An assembly station checks with a feeler that a sliding table has drawn back. The table itself is too low, so it needs a raised target.

Measured from the table's rear edge, near edge and top face:
- The feeler meets a flat, rearward face in the plane of the rear edge. It needs 40 mm of width and 30 mm of height, centred 25 mm from the near edge and 22 mm up.
- It presses with 20 N.
- Two M6 screws come up through the table, 13 mm from the rear edge, and 12 and 40 mm from the near edge. They stand 12.5 mm proud.
- A riser begins 54 mm from the near edge.

Twelve are needed each year, for a dry room.

This is a target face on a solid foot, so a plain milled block of 6061 does the job.

The rear face is 53 mm wide and 40 mm high. The feeler's patch runs from 5 to 45 mm across and from 7 to 37 mm up, so it lies wholly on the face. The width also leaves 1 mm to the riser.

The block is 26 mm deep, which puts both screws in the middle of its foot. Their threads are 15 mm deep for 12.5 mm of screw. The feeler's 20 N at 22 mm makes only 0.44 N m, so the size comes from the face and the screws, not from strength.

CAD program (build123d, mm):

```python
"""Striker block."""

import math
from build123d import *

PITCH = {3: 0.5, 4: 0.7, 5: 0.8, 6: 1}
POINT = math.tan(math.radians(31)) / 2  # length of a 118 degree drill point, per mm of diameter
BLOCK_H = 21
SEAT_DEPTH = 1
BASE_T = 12
TABLE_W = 180
TABLE_T = 16
TABLE_AT = Vector(198, 0, BASE_T - SEAT_DEPTH + BLOCK_H)
TABLE_TOP_Z = TABLE_AT.Z + TABLE_T
STRIKER_L, STRIKER_W, STRIKER_H = 26, 53, 40  # nothing of this unit meets it
STRIKER_AT = Vector(TABLE_AT.X, -TABLE_W / 2, TABLE_TOP_Z)
STRIKER_SCREWS = [(TABLE_AT.X + STRIKER_L / 2, y) for y in (-78, -50)]


def facing(way, level, pattern, origin=Vector()):
    """Places on a face that looks along way and lies at level; the pattern is taken from origin."""
    k = "XYZ".index(way[1])
    u, v = (n for i, n in enumerate(origin) if i != k)
    normal = [float(way[0] + "1") if i == k else 0 for i in range(3)]
    return [Plane(origin=[a - u, b - v][:k] + [level] + [a - u, b - v][k:], z_dir=normal).location for a, b in pattern]


def round_tool(*corners):
    """A hole from its mouth down, by (diameter, depth) corners."""
    points = [(0, 0, 0), *((d / 2, 0, -depth) for d, depth in corners)]
    points += [(0, 0, points[-1][2])] if points[-1][0] else []
    return Solid.revolve(Face(Wire.make_polygon(points)), 360, Axis.Z)


def tapped(d, depth, pitch=None, pilot=None):
    pitch = pitch or PITCH[d]
    core, pilot = d - pitch, pilot or depth + 2.5 * pitch
    return round_tool((d, 0), (d, depth), (core, depth), (core, pilot), (0, pilot + POINT * core))


def holes(tool, way, level, pattern, origin=Vector()):
    with Locations(*facing(way, level, pattern, origin)):
        add(tool, mode=Mode.SUBTRACT)


with BuildPart() as block:
    Box(STRIKER_L, STRIKER_W, STRIKER_H, align=Align.MIN)
    holes(tapped(6, 15), "-Z", 0, STRIKER_SCREWS, STRIKER_AT)

result = block.part
```
